Design a cover that slides up 20 mm and keeps a bypass breaker off while it is down. Datum: front's outer face, lower edge, rail's centreline; x right, y back, z up.

- Rail: 29 wide, face at y -16, z 58 to 125. Its two upright slots, at x ±5.5, 5.8 wide, z 84.3 to 109.7, guide 5 mm bushes and end the stroke. Two M3 press studs in your cover, at (±5.5, 87) when it is down, carry these bushes.
- Two captive M4 screws, in 6.5 mm holes, meet threads at z 118 (down) and z 76 (up).
- Breaker pivot: y 3.5, z 41. Arms 6 wide at x -19 and 0, tip centre 20 mm out, tip radius 2.2, joined by a 3.4 mm bar. Off is 32° down, on 32° up.
- Detector plunger, 8 mm square, at x 17.5, y 15.5; press its top to z 50.5. The front's slot is at x 15.4, 3.2 wide, z 49 to 78.

With the breaker on, the cover must not close, nor may an 80 N push throw the handle. Knobs see 50 N. Indoors; 2,000 a year.

The cover wraps the rail as a 32 mm wide channel of 1.2 mm galvanised steel, laser-cut, bent twice and powder-coated. Its inner face runs at y -16.2, 0.2 mm off the rail.

Below the flanges the web goes on as a tongue to z 36. Down, it stops the right arm after about 12°. Raised, it ends at z 56, 2.2 mm above the handle's on position.

With the breaker on, the left flange's 7 mm heel lands on the tie bar. A push tries to swing the tip outward, but the tongue is only 0.5 mm away and meets it after about 3°. Whether that bears 80 N needs a test.

The right flange carries a finger, 6 mm high, that reaches 19 mm behind the front's face and presses the plunger with its lower edge at z 50.5. Being part of the cover, it needs no adjustment.

The tongue narrows to 26 mm at its root, with 1.2 mm reliefs, so the flange bends do not tear it.

The model, in CadQuery:

```python
"""Interlock cover."""

import cadquery as cq

T = 1.2
R = 2 * T  # every bend in steel has an inside radius of one thickness
CORNER_R = 2  # on corners that a hand meets
COVER_W = 32
COVER_TOP = 125
COVER_FLANGE_END = 50.5
COVER_END = 36
TONGUE_W, TONGUE_R = 30, 1
NECK_W, RELIEF = 26, 1.2  # bend reliefs beside the tongue
HEEL_Z, HEEL_W = 44, 7  # the left flange's heel lands on the bypass handle while that is on
SWITCH_SCREW_Z, LOCK_SCREW_Z = 118, 56
SLEEVE_HOLE = 6.5
GUIDE_D = 16
COVER_D, FLANGE_GAP = GUIDE_D + 0.2 + T, 1.2  # the tongue passes 0.5 outside the bypass handle's tip when that is on
PAIR = (-5.5, 5.5)  # studs and slots either side of the middle
GUIDE_STUD_Z = 87
FINGER_H, FINGER_Y = 6, 19

side = COVER_W / 2
cover = (
    cq.Workplane("XY", origin=(0, 0, COVER_FLANGE_END))
    .polyline([
        (-side, -FLANGE_GAP),
        (-side, -COVER_D),
        (side, -COVER_D),
        (side, -FLANGE_GAP),
        (side - T, -FLANGE_GAP),
        (side - T, T - COVER_D),
        (T - side, T - COVER_D),
        (T - side, -FLANGE_GAP),
    ])
    .close()
    .extrude(COVER_TOP - COVER_FLANGE_END)
    .edges("|Z and >>Y[1]").fillet(R - T)
    .edges("|Z and <Y").fillet(R)
    .edges("|X and >Z and >Y").fillet(CORNER_R)
)

# blocks the bypass handle
tongue = (
    cq.Workplane("XY", origin=(0, -COVER_D, COVER_END))
    .box(TONGUE_W, T, COVER_FLANGE_END - RELIEF - COVER_END, centered=(True, False, False))
    .edges("|Y and <Z").fillet(TONGUE_R)
)
neck = (
    cq.Workplane("XY", origin=(0, -COVER_D, COVER_END))
    .box(NECK_W, T, COVER_FLANGE_END - COVER_END, centered=(True, False, False))
)

heel = (
    cq.Workplane("XY", origin=(-side, R - COVER_D, HEEL_Z))
    .box(T, HEEL_W, COVER_FLANGE_END - HEEL_Z, centered=False)
)

# finger that presses the detector
finger = (
    cq.Workplane("XY", origin=(side - T, -FLANGE_GAP, COVER_FLANGE_END))
    .box(T, FINGER_Y + FLANGE_GAP, FINGER_H, centered=False)
)

holes = (
    cq.Workplane("XZ", origin=(0, -COVER_D, 0))
    .pushPoints([(0, SWITCH_SCREW_Z), (0, LOCK_SCREW_Z)])
    .circle(SLEEVE_HOLE / 2)
    .extrude(-T)
    .pushPoints([(x, GUIDE_STUD_Z) for x in PAIR])
    .circle(3 / 2)
    .extrude(-T)
)

result = cover.union(tongue.union(neck)).union(heel).union(finger).cut(holes)
```
